Design the spring that winds a pull starter's rope back in.

- It lies in a round cup of 52 mm bore, with 8.4 mm of height. The cup's wall ends in an edge up to 1.9 mm thick that a hook can grip, with 2 mm free outside it.
- At the centre, a pulley hub of 18.4 mm has a slot for the inner end, which must stay outside a radius of 7 mm.
- The pulley turns 5.2 times in a pull. The rope acts at a radius of 26.3 mm at rest and 20.5 mm at full pull.
- The handle needs 2 to 10 N throughout, after a fifth is lost to friction.
- The spring must not wind solid at full pull.
- Grease, damp and fuel mist, -10 to 80 °C. 40,000 a year.

A force that changes little over 5.2 turns asks for a long, thin strip with many turns of preload. I take 0.3 x 8 mm, 2.5 m long, which gives 9 N mm a turn.

At rest it is 8.5 turns from its free shape: 77 N mm, or 2.9 N in the rope and 2.3 N after friction. At full pull it is 13.7 turns from free: 123 N mm and 6 N. The bending stress is then 123 / 0.12 = 1,030 MPa, so the strip is hard-rolled 301 stainless of 1,700 MPa, which also stands the damp.

At rest in the starter it has 21.5 turns. Wound solid on the hub it would have about 29.4, so 2.7 remain after a full pull.

Both hooks have an inside radius of 1.25 mm, about four thicknesses, so that hard strip can be bent cold. The outer one folds back round the cup's edge with a 4 mm leg. The inner one turns 105° into the hub's slot.

The model, in FreeCAD:

```python
"""Rewind spring."""

import math

import FreeCAD as App
import Part
from FreeCAD import Vector

STRIP, STRIP_WIDTH = 0.3, 8
CUP_R = 26
COILS = [(36, 0.33), (7, 0.64)]  # half turns, and how far each moves inward
HOOK_R, OUTER_LEG, INNER_HOOK_ANGLE, INNER_LEG = 1.4, 4, 105, 0.6


def coil_radii():
    """Where the strip's middle crosses the x axis, from the outside in."""
    radii = [CUP_R - STRIP / 2]
    for count, step in COILS:
        radii += [radii[-1] - step * (k + 1) for k in range(count)]
    return radii


def spring_side(offset):
    """The strip's middle line moved towards the coil's centre by offset, from the tip of the outer hook to the end of the inner leg."""
    radii = [r - offset for r in coil_radii()]
    outer_r, inner_r = HOOK_R + offset, HOOK_R - offset  # the two hooks bend opposite ways
    tip_x = radii[0] + 2 * outer_r
    edges = [Part.makeLine(Vector(tip_x, OUTER_LEG, 0), Vector(tip_x, 0, 0))]

    # the outer hook, then the half circles, which cross the x axis on alternate sides
    start = Vector(radii[0], 0, 0)
    edges.append(
        Part.Arc(Vector(tip_x, 0, 0), Vector(radii[0] + outer_r, -outer_r, 0), start).toShape()
    )
    side = 1
    for a, b in zip(radii, radii[1:]):
        middle = Vector(side * (a - b) / 2, side * (a + b) / 2, 0)
        end = Vector(-side * b, 0, 0)
        edges.append(Part.Arc(start, middle, end).toShape())
        start = end
        side = -side

    # the inner hook and its leg
    angle = math.radians(INNER_HOOK_ANGLE)
    hook_x = side * radii[-1] + inner_r
    middle = Vector(hook_x - inner_r * math.cos(angle / 2), -inner_r * math.sin(angle / 2), 0)
    end = Vector(hook_x - inner_r * math.cos(angle), -inner_r * math.sin(angle), 0)
    edges.append(Part.Arc(start, middle, end).toShape())
    leg = Vector(INNER_LEG * math.sin(angle), -INNER_LEG * math.cos(angle), 0)
    edges.append(Part.makeLine(end, end + leg))
    return edges


def make_spring():
    # a spiral of half circles, as it sits with the handle home
    inside = spring_side(STRIP / 2)
    outside = spring_side(-STRIP / 2)
    tip = Part.makeLine(outside[0].Vertexes[0].Point, inside[0].Vertexes[0].Point)
    end = Part.makeLine(inside[-1].Vertexes[-1].Point, outside[-1].Vertexes[-1].Point)
    outline = Part.Wire(inside + [end] + outside[::-1] + [tip])
    return Part.Face(outline).extrude(Vector(0, 0, STRIP_WIDTH))


result = make_spring()
Part.show(result)
```
